The welded stand of an electric furnace needs a cross member that carries the cooling blower and the rear edge of the pump tray. Zero is midway between the two side rails, at their mid-height; x runs to the right, y to the rear.

- Side rails: 50 square, inner faces at x ±585.
- Two 50 square tray rails butt against its front at x 118 and 515, y −25. The tray lies on them and on this part at height +25, with M6 screws at x 350 and 515, y 0.
- The blower's mounting plate stands against its rear at y +25, with M6 screws at x −508, −482, −218 and −192, height 0.
- Two conduit clips sit on top, with M5 screws at x −400 and 55, y +6.
- Blower: 16 kg, centred at x −350. Pump: 12 kg, shared with the tray rails.
- All screws go in from outside, after painting.
- 15 a year, for a dry workshop.

This is a beam between two rails, with threads on two of its faces. I saw it from 50 × 50 × 3 square tube in S235, 1,170 long, so that it fits between the side rails and can be welded to them.

At 50 high it lies level with the tray rails, and the tray rests flat on them and on this part. Strength doesn't set the section. The blower alone gives 157 N × 235 × 935/1,170 = 29 Nm, and on a section modulus of 7,800 mm³ that is about 4 N/mm².

Once the ends are welded to the side rails, nobody can reach a nut inside the tube. All threads are therefore blind rivet nuts, set from outside: six holes of 9 mm for M6 and two of 7 mm for M5. Each has a 0.5 mm countersink that takes the nut's head, so tray and blower plate lie flat on the tube. The holes are drilled in a jig, because they must match three separate neighbours.

The model, in OpenSCAD:

```openscad
// Mid rail, drawn from its left end: z runs along it to the right, x to the rear and y up.
// The brief's zero lies on its middle line, at z = 585.

$fn = 96;
eps = 0.01;

RIVET_HOLE = [[5, 7], [6, 9]];  // thread, hole
RIVET_NUT_L = 14.5;
RIVET_HEAD = 0.5;
WIDTH = 1300;
LEG = 80;
LEG_X = (WIDTH - LEG) / 2;
RAIL = 50;
RAIL_WALL = 3;
TRAY_RAIL_XS = [118, 515];
TRAY_SCREW_X = 350;
BLOWER_X = -350;
BLOWER_FOOT_XS = [-158, -132, 132, 158];
CLIP_FOOT = 21;
RAIL_CONDUIT_Y = -15;  // from the middle of the rail
RAIL_CLIP_XS = [-400, 55];

// The rail starts at this x of the machine and runs along it.
RAIL_X0 = RAIL / 2 - LEG_X;

// A rectangle with corner radius r, from z0 to z1.
module pad(w, h, r, z0, z1) {
    translate([0, 0, z0])
        linear_extrude(z1 - z0)
            offset(r)
                square([w - 2 * r, h - 2 * r], center = true);
}

// A lightly countersunk hole for a rivet nut, down from z = 0.
module rivet_hole(thread) {
    r = lookup(thread, RIVET_HOLE) / 2;
    rotate_extrude()
        polygon([
            [0, -RIVET_NUT_L],
            [r, -RIVET_NUT_L],
            [r, -RIVET_HEAD],
            [r + RIVET_HEAD + eps, eps],
            [0, eps]
        ]);
}

// Cold-formed hollow section along z.
module box_tube(w, h, wall, length) {
    difference() {
        pad(w, h, 2 * wall, 0, length);
        pad(w - 2 * wall, h - 2 * wall, wall, -eps, length + eps);
    }
}

// Places on the top of the rail, x across it and z along it.
module on_top(x, z) {
    translate([x, RAIL / 2, z]) rotate([-90, 0, 0]) children();
}

// Places on the rear side of the rail.
module on_rear(z) {
    translate([RAIL / 2, 0, z]) rotate([0, 90, 0]) children();
}

difference() {
    box_tube(RAIL, RAIL, RAIL_WALL, 2 * LEG_X - RAIL);

    // tray screws
    for (x = [TRAY_SCREW_X, TRAY_RAIL_XS[1]])
        on_top(0, x - RAIL_X0) rivet_hole(6);

    // blower feet
    for (x = BLOWER_FOOT_XS)
        on_rear(BLOWER_X + x - RAIL_X0) rivet_hole(6);

    // conduit clips
    for (x = RAIL_CLIP_XS)
        on_top(RAIL_CONDUIT_Y + CLIP_FOOT, x - RAIL_X0) rivet_hole(5);
}
```
